Design the roller at the tip of a tracked robot's climbing arm, where it meets kerbs, stones and floors first and may take 380 N alone. Measured from the blade's inner face, a 12 mm axle carries it between a 20 mm spacer that ends at 4.5 mm and a 20 mm axle head that runs from 34.9 to 37.4 mm. A plain bush, 14 mm outside and 30 mm long, presses into the roller. The blade ends in a 23 mm radius about the axle, which must not touch the ground before the roller does. It works in wet grit, and 120 are needed a year.

This part has to roll over edges, soften knocks and keep metal off the ground. I turn it from solid TPU, which needs no mould.

At 84 mm across it stands 42 − 23 = 19 mm beyond the blade's end. The tread is 36 mm wide with 12 mm corner radii, so an edge met at an angle rides up instead of catching.

The middle is only 30 mm long, to match the bush and leave 0.4 mm of end play between spacer and head. A 3 mm recess in each side makes up the difference, and the axle head lies 0.3 mm below the tread's side, or 0.1 mm when the roller is pushed against the spacer. A flat kerb face so meets the TPU first, but a stone small enough to enter the recess, 58 mm across at its mouth, can still strike the head. The bore is 13.6 mm: soft material needs the 0.4 mm of interference to grip the bush. At 380 N the bush sees 380 / (12 × 30), about 1 MPa.

The part in OpenSCAD (millimetres):

```openscad
// Roller. z = 0 is the blade's inner face, and the brief's distances from it run towards -z.

$fn = 192;

ROLLER_D = 84;
ROLLER_W = 36;
ROLLER_GAP = 1.5;

bore_d = 13.6;
hub_d = 50;
rim_d = 58;
recess = 3;
edge_r = 12;
lead = 0.4;

near = -ROLLER_GAP - 0.2;
far = near - ROLLER_W;

// Points of an arc about c, from angle a to angle b.
function arc(c, r, a, b, n = 24) =
    [for (i = [0:n]) let (t = a + (b - a) * i / n) c + r * [cos(t), sin(t)]];

// Half section: x is the radius, y is the height along the axis.
module section() {
    polygon(concat(
        [
            [bore_d / 2, near - recess - lead],
            [bore_d / 2 + lead, near - recess],
            [hub_d / 2, near - recess],
            [rim_d / 2, near]
        ],
        arc([ROLLER_D / 2 - edge_r, near - edge_r], edge_r, 90, 0),
        arc([ROLLER_D / 2 - edge_r, far + edge_r], edge_r, 0, -90),
        [
            [rim_d / 2, far],
            [hub_d / 2, far + recess],
            [bore_d / 2 + lead, far + recess],
            [bore_d / 2, far + recess + lead]
        ]
    ));
}

rotate_extrude() section();
```
